This wall closes the rear half of a robot's tub, 300 a year. Measure x rearward from the wheel axis, y right from the centreline and z from the floor. Its outside runs at y ±363 and bulges to x 471.5 at the tail. A lowered hood limits the rim to z 265 near the wheel and 250 at the tail. A 180 mm wheel, centred at z 90, rises and falls 9 mm. On both sides a 20 mm axle emerges at x 120, z 94, with an M5 screw 36 below. The left side takes a 22 mm switch at x 221, z 135, and a 19 mm button at z 83. The tail takes a display body of 81 x 37 at y 0, z 90, with M4 screws at y ±51; a 63 mm switch at y 119, z 100; 19 mm buttons at y -87 and -121, z 90; and a 16 mm socket at y -104, z 58. Hands touch its edges.

One strip of 2.5 mm S355, laser cut flat and rolled, makes both flanks and the tail without a seam at the back. The corners have a radius of 123 mm and the tail 1,088 mm, with 4 mm of flat between them, so rolls can form it and no die is needed.

The lower edge is at z 20. The rim is at 256 beside the wheel and falls to 242 between x 60 and 300, under the hood's slope. The wheel arch has a radius of 96 and peaks at z 195, which leaves 6 mm over a tyre that has risen 9 mm.

Openings for switches, buttons and socket are 0.3 mm over their threads. The axle's hole is 21 mm, so the wall does not guide the axle. The display's screws go into clinch nuts in 5.4 mm holes, since 2.5 mm of sheet is too thin for a good M4 thread. The outline's edges are broken 0.3 mm while the blank is flat.

The model, in CadQuery:

```python
"""Rear shell."""

import math
import cadquery as cq


def sin(angle):
    return math.sin(math.radians(angle))


def cos(angle):
    return math.cos(math.radians(angle))


SIDES = (-1, 1)  # left, right
CLEARANCE = {3: 3.4, 4: 4.5, 5: 5.5, 6: 6.6, 8: 9}  # ISO 273 medium
CLINCH_HOLE = 5.4  # for a self-clinching nut M4
PANEL_PLAY = 0.3  # round a lamp, switch or socket
EDGE_BREAK = 0.3  # on cut edges that a hand meets
LENGTH = 967
WIDTH = 750
END_R, CORNER_R = 1100, 135  # bulge of the ends and the corners, in plan
TUB_INSET = 12  # inside the hood's outline
TUB_HALF, TUB_TIP = WIDTH / 2 - TUB_INSET, LENGTH / 2 - TUB_INSET
TUB_END = (TUB_TIP, END_R - TUB_INSET, CORNER_R - TUB_INSET)
TUB_FLAT = 4  # between the rolled corner and the rolled end
TUB_LOW = 20
TUB_TOP = 256
TUB_REAR_TOP = 242
TUB_FALL = (60, 300)  # where the rear shell's rim falls
WALL = 2.5
ARCH_R, ARCH_Z = 96, (72, 99)
SWITCH_X, SWITCH_Z, SWITCH_D, BUTTON_Z, BUTTON_D = 221, 135, 22, 83, 19
ISOLATOR_TURN = 6.3
ISOLATOR_Z = 100
ISOLATOR_D = 63
RELEASE_TURNS, RESCUE_TURN, RESCUE_Z, RESCUE_D = (-4.6, -6.4), -5.5, 58, 16  # two brake release buttons and their supply socket, at the rear
DISPLAY_Z = 90
DISPLAY_WINDOW = (82, 38)
DISPLAY_SCREW_TURN = 2.7
PIVOT_X = 120
PIVOT_Z = 94
KEEPER_DROP = 36
PIVOT_HOLE = 21


def end_of(half, end, flat=0):
    """Half the angle of a bulging end, and the x at which its corners begin."""
    tip, big, small = end
    turn = math.degrees(math.asin((half - small) / math.hypot(big - small, flat)) - math.atan2(flat, big - small))
    return turn, tip - big + (big - small) * cos(turn) - flat * sin(turn)


def tub_block(inset):
    """The rear half of the tub as a solid block, inset from its outside."""
    tip, big, small = TUB_END
    turn, corner = end_of(TUB_HALF, TUB_END, TUB_FLAT)
    half, r, bulge = TUB_HALF - inset, small - inset, big - inset

    def on_corner(side, angle):
        return corner + r * cos(angle), side * (TUB_HALF - small + r * sin(angle))

    def on_bulge(angle):
        return tip - big + bulge * cos(angle), bulge * sin(angle)

    middle = (90 + turn) / 2
    return (
        cq.Workplane("XY", origin=(0, 0, TUB_LOW))
        .moveTo(0, -half)
        .lineTo(corner, -half)
        .threePointArc(on_corner(-1, middle), on_corner(-1, turn))
        .lineTo(*on_bulge(-turn))
        .threePointArc(on_bulge(0), on_bulge(turn))
        .lineTo(*on_corner(1, turn))
        .threePointArc(on_corner(1, middle), (corner, half))
        .lineTo(0, half)
        .close()
        .extrude(TUB_TOP - TUB_LOW)
    )


def on_end(turn, z):
    """The plane on the tub's rear, so many degrees toward +y; its normal points outward."""
    tip, r, _ = TUB_END
    return cq.Plane(
        origin=(tip - r + r * cos(turn), r * sin(turn), z),
        xDir=(-sin(turn), cos(turn), 0),
        normal=(cos(turn), sin(turn), 0),
    )


def on_rim(edge):
    """Whether an edge runs along the rim, not across the wall or up a seam between rolled faces."""
    seam = edge.Center().x > TUB_FALL[1] and edge.BoundingBox().zlen > WALL
    return edge.Length() > 1.1 * WALL and not seam


# the rear half of the tub's wall, with its share of the wheel arches
shell = tub_block(0).cut(tub_block(WALL))
arches = (
    cq.Workplane("XZ")
    .center(0, sum(ARCH_Z) / 2)
    .slot2D(ARCH_Z[1] - ARCH_Z[0] + 2 * ARCH_R, 2 * ARCH_R, 90)
    .extrude(WIDTH, both=True)
)
fall = (
    cq.Workplane("XZ")
    .polyline([(TUB_FALL[0], TUB_TOP), (TUB_FALL[1], TUB_REAR_TOP), (LENGTH, TUB_REAR_TOP), (LENGTH, TUB_TOP)])
    .close()
    .extrude(WIDTH, both=True)
)
shell = shell.cut(arches).cut(fall)

# the rim is broken on both faces of the sheet
shell = shell.edges().filter(on_rim).chamfer(EDGE_BREAK)

for d, z in ((PIVOT_HOLE, PIVOT_Z), (CLEARANCE[5], PIVOT_Z - KEEPER_DROP)):
    shell = shell.cut(cq.Workplane("XZ").center(PIVOT_X, z).circle(d / 2).extrude(WIDTH, both=True))

for d, z in ((SWITCH_D, SWITCH_Z), (BUTTON_D, BUTTON_Z)):  # on the left side only
    shell = shell.cut(cq.Workplane("XZ").center(SWITCH_X, z).circle((d + PANEL_PLAY) / 2).extrude(WIDTH))

for d, turn, z in (
    (ISOLATOR_D + PANEL_PLAY, ISOLATOR_TURN, ISOLATOR_Z),
    (RESCUE_D + PANEL_PLAY, RESCUE_TURN, RESCUE_Z),
    *[(BUTTON_D + PANEL_PLAY, turn, DISPLAY_Z) for turn in RELEASE_TURNS],
    *[(CLINCH_HOLE, side * DISPLAY_SCREW_TURN, DISPLAY_Z) for side in SIDES],
):
    shell = shell.cut(cq.Workplane(on_end(turn, z)).circle(d / 2).extrude(2 * WALL, both=True))

shell = shell.cut(cq.Workplane(on_end(0, DISPLAY_Z)).rect(*DISPLAY_WINDOW).extrude(20, both=True))

result = shell
```
